Inside the soft grip of a filter wrench we need a stiff frame that swivels on the tool's lever.

Datum: the swivel rivet's axis, X toward the grip's end. The rivet is 7.2 mm thick and runs through a barrel on the lever, 15.5 mm long and 12.5 mm across. The frame holds the barrel by both ends and should press on them lightly, so that friction keeps the handle's angle. A second 7.2 mm rivet at X = 12.5 clamps a spacer 15.4 mm long.

The grip is pushed on from the far end, covers the frame from X = 27.5 and must not slide off in an oily hand. The frame has to end before X = 122 and stay within 24 mm along the rivets and 20 mm across them. The hand pulls 250 N along the rivets' direction at X = 75.5. Keep it under 100 g. Volume: 100,000 a year.

A solid bar would be far over 100 g, so I bend one strip into a U: 2.5 mm C45, 16 mm wide, about 82 g. The legs stand 15.4 mm apart, the spacer's length, so the rivets spring them onto the slightly longer barrel. They have to stay springy, so the frame is hardened to 44 HRC. I estimate 475 MPa at full pull, against a yield near 1250.

The die pierces, crops and bends it. The 7.4 mm holes keep 5.1 mm of metal between them and 4.3 mm to the edges, more than the 1.5 thicknesses that piercing wants. The legs run 11 mm past the swivel, with 3 mm corners. At the far end they join in a bow of 6.45 mm inside radius, which also leads the grip on.

Three saw teeth, 0.6 mm high, on each edge of each leg let the grip slide on and bite when it is pulled back.

The model, in FreeCAD:

```python
"""Handle frame."""

import FreeCAD as App
import Part
from FreeCAD import Vector

SHEET = 2.5  # strip thickness, of this frame and of the lever with its barrel
PLAY = 0.3
RIVET_FIT = 0.2
LINK_W = 15.5
BARREL_R = 1.5 * SHEET  # the tightest bend that C45 strip takes
NIP = 0.1  # the spacer is this much shorter than the barrel, so the rivets spring the tempered legs onto its ends
FRAME_W, FRAME_NOSE, FRAME_CORNER = 16, 11, 3
BARBS, BARB_FIRST, BARB_L, BARB_H = 3, 45, 6, 0.6  # saw teeth on the legs' edges keep an oily grip on
SPACER_AT = 12.5
GRIP_FROM = 27.5
GRIP_L = 96
GRIP_WALL = 1.8
RIVET_D = 2 * BARREL_R - PLAY
RIVET_HOLE_R = (RIVET_D + RIVET_FIT) / 2
LEG_GAP = LINK_W - NIP
LEG_Y = LEG_GAP / 2 + SHEET
GRIP_R = LEG_Y + GRIP_WALL
BOW_AT = GRIP_FROM + GRIP_L - GRIP_R
BARBS_AT = [BARB_FIRST + k * BARB_L for k in range(BARBS)]
BOW_R = (LEG_GAP - SHEET) / 2  # the legs join in a bow inside the grip


def edges_at(shape, x, direction):
    """The edges of a shape that lie at x and run along a direction."""
    return [
        e
        for e in shape.Edges
        if all(abs(v.X - x) < 1e-5 for v in e.Vertexes)
        and abs(e.tangentAt(e.FirstParameter).dot(direction)) > 0.999
    ]


def bow_block(width, height, radius):
    """A block from the nose to the bow, with its two corners at the bow rounded."""
    block = Part.makeBox(
        FRAME_NOSE + BOW_AT + radius, width, height, Vector(-FRAME_NOSE, -width / 2, -height / 2)
    )
    return block.makeFillet(radius, edges_at(block, BOW_AT + radius, Vector(0, 0, 1)))


# barbs
teeth = []
for x in BARBS_AT:
    teeth += [(x, FRAME_W / 2 + BARB_H), (x + BARB_L, FRAME_W / 2)]
outline = teeth + [(x, -z) for x, z in reversed(teeth)]
points = [Vector(x, -LEG_Y, z) for x, z in outline]
barbs = Part.Face(Part.makePolygon(points + points[:1])).extrude(Vector(0, 2 * LEG_Y, 0))

rivet_holes = [
    Part.makeCylinder(RIVET_HOLE_R, 4 * LEG_Y, Vector(x, -2 * LEG_Y, 0), Vector(0, 1, 0))
    for x in (0, SPACER_AT)
]

frame = bow_block(2 * LEG_Y, FRAME_W, BOW_R + SHEET).fuse(barbs).removeSplitter()
frame = frame.cut(bow_block(LEG_GAP, 2 * FRAME_W, BOW_R))
frame = frame.makeFillet(FRAME_CORNER, edges_at(frame, -FRAME_NOSE, Vector(0, 1, 0)))
for hole in rivet_holes:
    frame = frame.cut(hole)

result = frame
Part.show(result)
```
